- Turning a pipette's shaft through this nut sets the volume. The nut slides with the shaft but must not turn.
- Shaft: 6 mm screw, 1.27 mm pitch, 1 µL a turn, in glass-filled PBT. A return spring pushes it up with up to 6.6 N.
- Datum: the underside of the frame's shoulder, which stops the nut. It has a 10.3 mm opening and slopes 0.01 mm per mm toward the front.
- Guide: a 12.4 mm bay, open to the front, with a rear groove 2.5 mm wide that reaches 7.9 mm from the axis. Travel is 16 mm down.
- Low end of the range: the shaft's 6.8 mm neck lands on the nut at height 0.
- High end: a dog turning with the shaft, radius 4.45 to 5.9 mm, must be stopped at the front. Its top is then 4.3 mm below the datum; 290° earlier it passes 5.3 mm below.
- 50,000 a year.

Set volume depends on how squarely this nut rests and how little it twists. It is moulded in acetal, which slides well on the shaft's glass-filled thread. The thread's core unscrews while the mould halves hold the piece.

- **Tongue:** 2.4 mm wide, reaching 7.7 mm from the axis. Its 0.1 mm of play there is about 0.7°, or 0.002 µL.
- **Bearing bar:** the top is lowered by 0.3 mm except for the hub and a bar 2.8 mm wide across the middle. Only the bar's ends meet the shoulder, on both sides of the shaft, so the shoulder's slope has a lever of only 1.4 mm to tip the nut. That shifts it by 0.014 mm at most, or 0.011 µL.
- **Hub:** 8.4 mm across and 5 mm high. It gives the thread its length and the shaft's neck a seat.
- **Dog:** a 35° block under the plate, with its stop face at the front. It meets the turning dog over 0.7 mm of height, yet clears it by 0.3 mm on the turn before. The range ends there before the screw can jam.

CAD program (CadQuery, mm):

```python
"""Adjustment nut. Its foot is at z = 0; the brief's datum is at its top, z = 5. The front is toward -Y."""

import math
import cadquery as cq

PLAY = 0.1
SCREW_D = 6
NUT_H, BAY_R, TONGUE_W, TONGUE_Y = 5, 6.2, 2.4, 7.7
DOG_R = (4.45, 5.9)
DOG_ARC = 35


def polar(r, angle):
    return r * math.cos(math.radians(angle)), r * math.sin(math.radians(angle))


def sector(r0, r1, a0, a1):
    mid = (a0 + a1) / 2
    return (
        cq.Workplane("XY")
        .moveTo(*polar(r0, a0))
        .lineTo(*polar(r1, a0))
        .threePointArc(polar(r1, mid), polar(r1, a1))
        .lineTo(*polar(r0, a1))
        .threePointArc(polar(r0, mid), polar(r0, a0))
        .close()
    )


r, plate = BAY_R - PLAY, NUT_H - 2.5
nut = (
    cq.Workplane("XY", origin=(0, 0, plate))
    .moveTo(r, 0)
    .threePointArc((0, r), (-r, 0))
    .lineTo(-r - 0.08, -r)
    .lineTo(r + 0.08, -r)
    .close()
    .extrude(NUT_H - plate)
)
tongue = cq.Workplane("XY", origin=(0, 0, plate)).box(
    TONGUE_W, TONGUE_Y, NUT_H - plate, centered=(True, False, False)
)
nut = nut.union(tongue)

# a bar across the middle is left to bear on the shoulder
relief = (
    cq.Workplane("XY", origin=(0, 0, NUT_H - 0.3))
    .pushPoints([(0, s * (1.4 + 9) / 2) for s in (-1, 1)])
    .rect(18, 9 - 1.4)
    .extrude(0.3)
)
nut = nut.cut(relief)

hub = cq.Workplane("XY").circle(DOG_R[0] - 0.25).extrude(NUT_H)  # hub, and seat for the shaft's neck
dog = sector(4, DOG_R[1], -90, DOG_ARC - 90).extrude(plate)
bore = cq.Workplane("XY").circle(SCREW_D / 2).extrude(NUT_H)

result = nut.union(hub).union(dog).cut(bore)
```
